- Carries the single steered, driven front wheel of a 380 kg sweeper. Datum: the steering axis and the underside of the deck.
- Sits between two frame rails whose inner faces are 280 mm either side of the axis. The rails reach 40 mm down from the deck.
- The 3 mm deck is welded over the top and has openings for the holes below. After welding, tools reach this part only from underneath.
- Below: a slewing ring of 120 mm outside diameter, its top face 10 mm under the deck, with eight M5 screws on a 105 mm circle.
- Above: a steering motor standing on the deck, with a 50 mm pilot 9 mm long and four M8 screws on a 100 mm square. Motor and ring must share one axis.
- Loads: 2,000 N from the wheel, doubled at kerbs; steering torque up to 80 N m.
- Outdoors, wet and gritty. 20 a year.

Ring and motor must be concentric, and welding moves things. So the plate is laser-cut from 12 mm S235 with an undersized 44 mm hole and welded in. Everything precise is then cut from below.

One set-up cuts a recess of 120.04 mm, 2 mm deep, for the ring and a 50 mm bore for the motor's pilot. The recess brings the ring's top face to 10 mm under the deck. All twelve screw holes are tapped straight through, so no nuts are needed under the deck.

The plate is 560 mm long to fill the gap between the rails, and 180 mm wide, which leaves 30 mm beside the recess. Taken as merely resting on its ends, 2,000 N gives about 245 N m at the bore. Over roughly 2,280 mm³ that is 107 MPa, and a kerb doubles it to 215, below the steel's 235. The ring and the deck stiffen it further.

The model, in build123d:

```python
"""Steering plate. z is the steering axis; z = 0 is the plate's underside, 12 mm below the deck's."""

import math
from types import SimpleNamespace
from build123d import *

TUBE = 40
RAIL_X = 300
STEER_PLATE, SLEW = (180, 12), SimpleNamespace(bore=55, d=120, t=15, pitch=85, inner=65, outer=105, count=8)
SLEW_RECESS = 2
STEER_PILOT = 50
STEER_HOLES = 100
PITCH = {2: 0.4, 2.5: 0.45, 3: 0.5, 4: 0.7, 5: 0.8, 6: 1, 8: 1.25, 10: 1.5, 16: 2, 20: 1.5, 22: 1.5, 32: 1.5}


def sin(a):
    return math.sin(math.radians(a))


def cos(a):
    return math.cos(math.radians(a))


def circle_of(d, count, start=0):
    """Points evenly spaced on a bolt circle."""
    return [(d / 2 * cos(start + k * 360 / count), d / 2 * sin(start + k * 360 / count)) for k in range(count)]


def chamfered(outline):
    """Corners (r, z) of a turned outline; a third number breaks that corner."""
    out = []
    for before, (r, z, *c), after in zip([outline[-1], *outline], outline, [*outline[1:], outline[0]]):
        for other in (before, after) if c else ():
            way = (Vector(*other[:2]) - Vector(r, z)).normalized() * c[0]
            out.append((r + way.X, z + way.Y))
        out += [] if c else [(r, z)]
    return out


def half_section(outline):
    """The face to revolve about z."""
    return Face(Wire.make_polygon([(r, 0, z) for r, z in chamfered(outline)]))


def hole(at, along, d, depth, **more):
    """A drilled hole. more: tap and thread (its depth), ream, sink (across its countersink)."""
    return dict(at=Vector(at), along=Vector(along).normalized(), d=d, depth=depth, **more)


def tapped(at, along, m, depth, through=False, pitch=None):
    pitch = pitch or PITCH[m]
    return hole(at, along, round(m - pitch + 0.001, 2 if m == 2.5 else 1), depth + (0 if through else 3 * pitch), tap=m, thread=depth, pitch=pitch, through=through)


def drills(holes):
    """What the holes take away."""
    cutters = []
    for h in holes:
        r, depth = h.get("ream", h["d"]) / 2, h["depth"]
        edge = [(r, -0.5), (r, depth)]
        if "tap" in h:
            edge = [(h["tap"] / 2, -0.5), (h["tap"] / 2, h["thread"])] + ([] if h["through"] else [(r, h["thread"]), (r, depth)])
        if "sink" in h:
            edge = [(h["sink"] / 2 + 0.5, -0.5), (r, h["sink"] / 2 - r), (r, depth)]
        cutters.append(Plane(h["at"], z_dir=h["along"]) * Solid.revolve(half_section([(0, -0.5), *edge, (0, depth)]), 360, Axis.Z))
    return cutters


def sheet(t, face, flanges=(), holes=()):
    """A cut sheet whose base lies on z = 0, with the holes that are drilled after bending."""
    return SimpleNamespace(t=t, face=face, flanges=list(flanges), holes=list(holes))


def folded(blank):
    t = blank.t

    def leaves(leaf, place):
        out = [place * Solid.extrude(leaf.face.face(), (0, 0, t))] if leaf.face else []
        for f in leaf.flanges:
            edge = place * Location(Plane(f.start, x_dir=f.end - f.start, z_dir=(0, 0, 1)))
            long, centre = (f.end - f.start).length, t + f.radius if f.angle > 0 else -f.radius
            root = Face(Wire.make_polygon([(0, 0, 0), (long, 0, 0), (long, 0, t), (0, 0, t)]))
            out.append(edge * Solid.revolve(root, abs(f.angle), Axis((0, 0, centre), (-math.copysign(1, f.angle), 0, 0))))
            out += leaves(f, edge * Pos(0, 0, centre) * Rot(-f.angle, 0, 0) * Pos(0, 0, -centre))
        return out

    with BuildPart() as piece:
        add(leaves(blank, Location()))
        if blank.holes:
            add(drills(blank.holes), mode=Mode.SUBTRACT)
    return piece.part


def bore(d, mouth, floor, lead_in=0.5):
    """Outline of a bored seat with a lead-in at its mouth."""
    way = math.copysign(1, floor - mouth)
    return [(0, mouth - way), (d / 2 + lead_in + 1, mouth - way), (d / 2, mouth + way * lead_in), (d / 2, floor), (0, floor)]


def steer_plate_sheet():
    """The deck lies on it, so all that follows the welding is cut from below."""
    t = STEER_PLATE[1]
    with BuildSketch() as face:
        Rectangle(2 * RAIL_X - TUBE, STEER_PLATE[0])
        Circle(STEER_PILOT / 2 - 3, mode=Mode.SUBTRACT)
    circles = ((5, circle_of(SLEW.outer, SLEW.count, 22.5)), (8, circle_of(STEER_HOLES * math.sqrt(2), 4, 45)))
    return sheet(t, face.sketch, holes=[tapped((x, y, 0), (0, 0, 1), m, t + 0.5, True) for m, points in circles for x, y in points])


with BuildPart() as plate:
    add(folded(steer_plate_sheet()))
    revolve(half_section(bore(SLEW.d + 0.04, 0, SLEW_RECESS)), Axis.Z, mode=Mode.SUBTRACT)
    revolve(half_section(bore(STEER_PILOT, SLEW_RECESS, STEER_PLATE[1] + 1)), Axis.Z, mode=Mode.SUBTRACT)

result = plate.part
```
